This cover forms a delivery robot's left flank, from its waist up to the head. Sizes are in mm; x forward, y left, z up from the floor under the drive axle.

- Its outside follows the body's given surface: 239 from the centre plane at the waist, and about 215 at z 980.
- The cover below ends at z 578.7, and the joint must stay flush.
- The door in front has its edge at x 103 at z 580, x 92 at z 780 and x 126 at z 950, and must swing clear.
- Behind, the rear cover meets it at x -211 at z 580 and x -210 at z 750. The neck cover's edge runs level at z 853 as far forward as x -62, rises to x 60, z 950, then turns back by x 39, z 978 to x -33, z 1011. The screen's bezel lies over the top edge, from x 123, z 950 by x 116, z 966 and x 99, z 979 back to x -22, z 1036, where the head's hoop begins. The seams to rear cover, neck cover and bezel are 0.6 wide.
- Rear post: outer face at y 190, screw holes at x -180, z 655 and 745.
- Front post: outer face at y 226, a screw hole at x -50, z 803, and 6 mm locating holes at x -50, z 650 and 720.
- A sheet-metal tab faces forward at (96, 180, 927), with an M4 thread.
- Screws reach the posts from inside; none may show.
- It takes knocks from trolleys. 3,000 a year.

The cover needs a finished outside and several fixings on its back, so it is moulded in ABS with a 3 mm wall. All posts lie inboard of it. The mould opens sideways, and bosses and pegs follow that direction.

Three bosses end on the post faces and hold M4 inserts, with the screws coming from inside. Two cross-ribbed pegs of 5.7 mm enter the 6 mm holes first and carry the cover while it is screwed on.

The arch above the door is far from any post. A forked lug, 3 mm thick over its ribs, slips round the screw on the tab there. Along the waist, two tongues 40 mm wide reach down behind the lower cover and keep the joint flush.

The front edge stays 3 mm behind the door's. A channel 23 mm wide and 6 mm deep runs down behind that edge and fades out toward the head; the wall follows it inside.

A flat lug would be about 3.5 mm thick where it joins the 3 mm wall, and holes that stop 5.5 mm short of the outside would leave that much solid plastic under each boss: sink marks would show on the finished outside. So the lug is hollowed along its front face to a U section, with its floor and its two edge ribs 1.8 mm thick at the wall, and the three holes are cored on to 3 mm from the outside, with their ends following its slope. The mould draws along the lug, so floor and ribs thin to about 1.1 mm at the screw; the ribs keep the lug stiff, and leave 13 mm between them for the 7.6 mm screw head, which seats 1.7 mm below their edges.

The inserts and the draft keep the bosses 2.1 to 2.4 mm thick round their holes at the wall, so a faint mark may remain there; longer core pins would then lessen it.

The part in FreeCAD (millimetres):

```python
"""Upper side left."""

import math
import FreeCAD as App
import Part
from FreeCAD import Vector

X, Y, Z = Vector(1, 0, 0), Vector(0, 1, 0), Vector(0, 0, 1)
FAR = 400  # past every outer face
WALL, SEAM, DOOR_GAP = 3, 0.6, 3
FULLNESS = 3.4  # exponent of the body's oval
SCREEN_SLOPE = 25
HEAD = App.Placement(Vector(46, 0, 1035), App.Rotation(Y, SCREEN_SLOPE))  # u runs down the glass, w out of it
BODY_ROWS = [(-263, 30, 263, 30, 223), (-270, 105, 270, 105, 231), (-274, 185, 273, 185, 236), (-275, 275, 269.5, 275, 238.3),
             (-273, 370, 262, 370, 239), (-270, 475, 253, 472, 239), (-266, 588, 243.5, 577, 239), (-260, 705, 234.5, 675, 239),
             (-252, 825, 226.5, 754, 238), (-229, 927, 219, 819, 234.5), (-187, 1001, 210, 870, 226), (-152, 1050, 197, 909, 214.5),
             (-124, 1077.5, 182, 938, 203.5), (-94, 1085.5, 169, 962, 195), (-66, 1087, 158, 983, 188), (-40, 1087.5, 148, 1002, 181)]
WAIST_Z, SHOULDER_Z = 579, 853
BEZEL_Z = 950
HEAD_GROOVE = (7, 1.1)
HOOP_W = (-55, -28)
HOOP_END_U = -62
DOOR_EDGE = [(125, 240), (112, 438), (103, 580), (96, 700), (92, 780), (93, 830), (101, 864), (113, 888), (123, 910), (128, 932), (126, 950)]
REAR_SEAM = [(-200, 60), (-207, 180), (-211, 320), (-211, 580), (-210, 750), (-207, 870)]
SCOOP = [(74, 995, 90), (60, 950, 85), (45, 921, 66), (28, 899, 56), (10, 880, 49), (-10, 865, 42), (-33, 856, 38), (-62, SHOULDER_Z, 36)]
FACET, FACET_FADE_Z = (23, 6), (780, 1040)  # behind the doors: width and depth; where it fades out
LUG_T = 3
LUG_WALL = 1.8  # a lug's floor and ribs, where they join the shell
DECK_Z = 594
POST = 20
FRONT_POST = (-50, 216)
REAR_POST = (-180, 180)
SIDE_SCREWS_Z, SIDE_PEGS_Z = (655, 745), (650, 720)
CABIN_SCREW_Z = 209
PEG_D = 6
ARCH_LUG = Vector(96, 180, 927)  # its screw is reached through the door opening


def tan(degrees):
    return math.tan(math.radians(degrees))


def polar(radius, degrees):
    return radius * math.cos(math.radians(degrees)), radius * math.sin(math.radians(degrees))


def head_xz(u, w):
    """A point of the head, in the robot's frame."""
    p = HEAD.multVec(Vector(u, 0, w))
    return p.x, p.z


def shifted(points, dx=0, dy=0):
    return [(x + dx, y + dy) for x, y in points]


def both_sides(points):
    """Half an outline, and its mirror image across the first axis."""
    return points + [(x, -y) for x, y in reversed(points)]


def spline(points):
    curve = Part.BSplineCurve()
    curve.interpolate([Vector(x, y, 0) for x, y in points])
    return curve.toShape()


def outline(points):
    """A face through corners (x, y), rounded corners (x, y, radius) and lists of points, which are splines."""
    runs, edges = [], []
    for k, p in enumerate(points):
        if isinstance(p, list):
            runs.append((Vector(*p[0]), Vector(*p[-1]), spline(p)))
        elif len(p) == 2:
            runs.append((Vector(*p), Vector(*p), None))
        else:
            corner, radius = Vector(*p[:2]), p[2]
            a = (Vector(*points[k - 1][:2]) - corner).normalize()
            b = (Vector(*points[(k + 1) % len(points)][:2]) - corner).normalize()
            half = math.acos(a.dot(b)) / 2
            start, end = corner + a * (radius / math.tan(half)), corner + b * (radius / math.tan(half))
            middle = corner + (a + b).normalize() * (radius * (1 / math.sin(half) - 1))
            runs.append((start, end, Part.Arc(start, middle, end).toShape()))
    for (_, end, edge), (start, _, _) in zip(runs, runs[1:] + runs[:1]):
        if edge is not None:
            edges.append(edge)
        if (end - start).Length > 1e-6:
            edges.append(Part.makeLine(end, start))
    return Part.Face(Part.Wire(edges))


def side_view(points, y0=-FAR, y1=FAR):
    """A prism across the robot, from an outline in x and z."""
    plane = App.Placement(Vector(0, y0, 0), App.Rotation(X, 90))
    return outline(points).transformed(plane.toMatrix()).extrude(Y * (y1 - y0))


def block(x, y, z):
    """A box between the two limits given for each axis."""
    return Part.makeBox(x[1] - x[0], y[1] - y[0], z[1] - z[0], Vector(x[0], y[0], z[0]))


def rod(at, way, d, length, draft=0):
    """A cylinder, or a cone that widens along its way by the draft."""
    if draft:
        return Part.makeCone(d / 2, d / 2 + length * tan(draft), length, at, way)
    return Part.makeCylinder(d / 2, length, at, way)


def oval_radius(a, b, degrees, fullness=FULLNESS):
    c, s = polar(1, degrees)
    return (abs(c / a) ** fullness + abs(s / b) ** fullness) ** (-1 / fullness)


def oval(a, b, middle, along, count=40):
    """A superellipse of half axes a (along the given direction) and b (across the robot), as a wire."""
    unit = [polar(oval_radius(1, 1, 360 * k / count), 360 * k / count) for k in range(count)]
    points = [middle + along * (a * x) + Y * (b * y) for x, y in unit]
    curve = Part.BSplineCurve()
    curve.interpolate(Points=points, PeriodicFlag=True, Parameters=[float(k) for k in range(count + 1)])
    return Part.Wire([curve.toShape()])


def insert_hole(at, way, depth, draft=0.6):
    """Seat of an M4 heat-set insert, with a narrower core beyond it in a long boss; the insert's knurl and the plastic that it moves are left out"""
    seat = rod(at, way, 5, min(depth, 6.5))
    return seat.fuse(rod(at, way, 4.6, depth, -draft)) if depth > 7.5 else seat


def lug(at, way, up, length):
    """A forked tab that lies on a plate round a screw, and runs along its way to the shell. A hollow in its upper face leaves a floor and two edge ribs."""
    plane, grow = App.Placement(at, App.Rotation(way, up.cross(way), up, "ZXY")), length * tan(0.6)
    tab = side_view([(-6, 0.24), (length, 0.18 - grow), (length, LUG_T + grow - 0.03), (-6, LUG_T - 0.09)], -10, 10)
    fork = outline([(-6, 2.4), (2.4, 2.25, 2.2), (2.4, -2.25, 2.2), (-6, -2.4), (-6, grow - 7.94), (length, -8), (length, 8), (-6, 7.94 - grow)])
    # The hollow is open toward the screw's end, and widens that way by the draft
    over_floor = side_view([(-7, LUG_WALL + 0.25 - 2 * grow), (length + 1, LUG_WALL + 0.34 - grow), (length + 1, 8), (-7, 8)], -10, 10)
    wide, narrow = 7.93 - LUG_WALL + grow, 7.84 - LUG_WALL
    between_ribs = outline([(-7, -wide), (length + 1, -narrow), (length + 1, narrow), (-7, wide)])
    fork, between_ribs = (face.translated(Z * -2).extrude(Z * 8) for face in (fork, between_ribs))
    return tab.common(fork).cut(over_floor.common(between_ribs)).transformed(plane.toMatrix())


def skin(inset=0):
    """The body's outer form, or the same so far inside it."""
    rows = [(Vector(xr, 0, zr), Vector(xf, 0, zf), half) for xr, zr, xf, zf, half in BODY_ROWS]
    sections = []
    for k, (rear, front, half) in enumerate(rows):
        below, above = rows[max(k - 1, 0)], rows[min(k + 1, len(rows) - 1)]
        along = (front - rear).normalize()
        up = along.cross(Y)
        rear = rear + along * (inset / (above[0] - below[0]).normalize().dot(up))
        front = front - along * (inset / (above[1] - below[1]).normalize().dot(up))
        half -= inset * math.hypot(1, 2 * (above[2] - below[2]) / (above[0] + above[1] - below[0] - below[1]).dot(up))
        sections.append(oval((front - rear).Length / 2, half, (rear + front) * 0.5, along))
    return Part.makeLoft(sections, True, False, False, 8)


outer, inner = skin(), skin(WALL)


def reach(at, way):
    """How far it is from a point inside to the skin."""
    return outer.common(Part.makeLine(at, at + way * FAR)).Length


def bosses(points, way, draft=0.6):
    """Insert bosses that stand from the skin to these points: their bodies, and their holes, which run on to the skin until they are trimmed."""
    lengths = [reach(p, way) for p in points]
    return [rod(p, way, 8.4, n + 8, draft) for p, n in zip(points, lengths)], [insert_hole(p, way, n, draft) for p, n in zip(points, lengths)]


def pegs(points):
    """Cross-ribbed pillars that stand from the skin to these points, each with a peg that locates in a post's hole."""
    out = []
    for p in points:
        length = reach(p, Y) + 8
        ends = []
        for y in (0, length):
            t, r = 0.9 + y * tan(0.6), 5 + y * tan(2)
            cross = both_sides([(r, t), (t, t), (t, r), (-t, r), (-t, t), (-r, t)])
            ends.append(Part.makePolygon([p + Vector(a, y, b) for a, b in cross + cross[:1]]))
        peg = rod(p - Y * 3, Y, PEG_D - 0.3, 3).common(Part.Face(ends[0]).extrude(Y * -3))
        out.append(Part.makeLoft(ends, True, True).fuse(peg))
    return out


def tongues(strips):
    """Tabs under an upper shell's lower edge, which lie behind the shell below."""
    root_form, tab_form, inside = skin(WALL / 2), skin(WALL + 0.2), skin(WALL + 2)
    out = []
    for x, y in strips:
        root = block(x, y, (WAIST_Z + SEAM / 2, WAIST_Z + 2.5)).common(root_form)
        tab = block(x, y, (WAIST_Z - 6, WAIST_Z + 1)).common(tab_form)
        out.append(root.fuse(tab).cut(inside))
    return out


def facet_lines():
    """Level lines across the channel that runs down behind the left doors, for its slope and for its floor: a point and a direction."""
    edge, slope, floor = spline(DOOR_EDGE).discretize(701), [], []
    for z in range(240, 985, 24):
        share = min(1, (FACET_FADE_Z[1] - z) / (FACET_FADE_Z[1] - FACET_FADE_Z[0]))
        x = min(edge, key=lambda p: abs(p.y - z)).x - DOOR_GAP
        width, depth = (share * size for size in FACET)
        crease, foot, lip = (Vector(x - back, reach(Vector(x - back, 0, z), Y) - under, z)
                             for back, under in ((width, 0), (0.4 * width, depth), (0, depth)))
        slope.append((crease, (foot - crease).normalize()))
        floor.append((lip, (lip - foot).normalize()))
    return slope, floor


channel = facet_lines()


def facet(inset=0):
    """What the channel takes off the skin."""
    faces = []
    for lines, span in zip(channel, ((-8, 14, 36), (-36, -14, 8))):
        surface = Part.BSplineSurface()
        surface.approximate(Points=[[p + along * a - Z.cross(along) * inset for a in span] for p, along in lines],
                            DegMin=1, DegMax=3, Continuity=2, Tolerance=0.1, ParamType="ChordLength")
        faces.append(surface.toShape())
    slope, floor = faces
    return slope.extrude(Y * 35).common(floor.extrude(Y * 16))


def scoop(grow=0):
    """The opening for the neck cover, under the hoop."""
    tip = [(60 + grow, 962), (53 + grow, 971 + grow), head_xz(18, HOOP_W[0] + grow)]
    lower = [(x + grow * min(height / 36 - 1, 1), z - grow * 36 / height) for x, z, height in SCOOP[:0:-1]]
    return side_view([(-FAR, SHOULDER_Z - grow), lower + tip, head_xz(-FAR, HOOP_W[0] + grow)])


def side_region():
    """Outline of the upper left side shell."""
    edge = shifted(DOOR_EDGE, -DOOR_GAP)
    arch = [edge + [(116, 966), head_xz(72, HOOP_W[1] - SEAM / 2)], head_xz(HOOP_END_U + SEAM / 2, HOOP_W[1] - SEAM / 2)]
    region = side_view([*arch, head_xz(HOOP_END_U + SEAM / 2, -120), (-FAR, 900), (-FAR, 240)], 100).cut(scoop(SEAM / 2))
    region = region.cut(block((-FAR, FAR), (0, FAR), (0, WAIST_Z + SEAM / 2)))
    return region.cut(side_view([(-2 * FAR, 60), shifted(REAR_SEAM, SEAM / 2), (-2 * FAR, 1000)]))


def side_screws():
    """Where the left side shell's screws cross the middles of the posts."""
    return [Vector(*REAR_POST, z) for z in SIDE_SCREWS_Z] + [Vector(*FRONT_POST, DECK_Z + CABIN_SCREW_Z)]


def side_shell():
    bodies, holes = bosses([p + Y * (POST / 2) for p in side_screws()], Y)
    shell = side_region().cut(inner.cut(facet(WALL)))
    # Bosses, pegs, lugs and tongues
    pillars = pegs([Vector(FRONT_POST[0], FRONT_POST[1] + POST / 2, z) for z in SIDE_PEGS_Z])
    shell = shell.fuse(bodies + pillars + [lug(ARCH_LUG, Y, X, reach(ARCH_LUG, Y) + 4)])
    shell = shell.common(outer).cut(facet())
    shell = shell.cut([hole.common(inner) for hole in holes])  # cored down to the wall, against sink marks
    shell = shell.fuse(tongues([((x, x + 40), (150, FAR)) for x in (-130, -30)]))
    return shell.cut(head_groove()).removeSplitter()


def head_groove():
    """Carries the channel behind the doors on round the head, under the bezel."""
    return bezel_region(-HEAD_GROOVE[0]).cut(skin(HEAD_GROOVE[1]))


def bezel_region(less=0):
    w = HOOP_W[1] + SEAM / 2 + less
    corner = [head_xz(72, w), (116.5 + less, 966.4 + less), (123.7 + less, BEZEL_Z + less)]
    return side_view([head_xz(-FAR, w), corner, (FAR, BEZEL_Z + less), (FAR, 1300), (-300, 1300)])


result = side_shell()
Part.show(result)
```
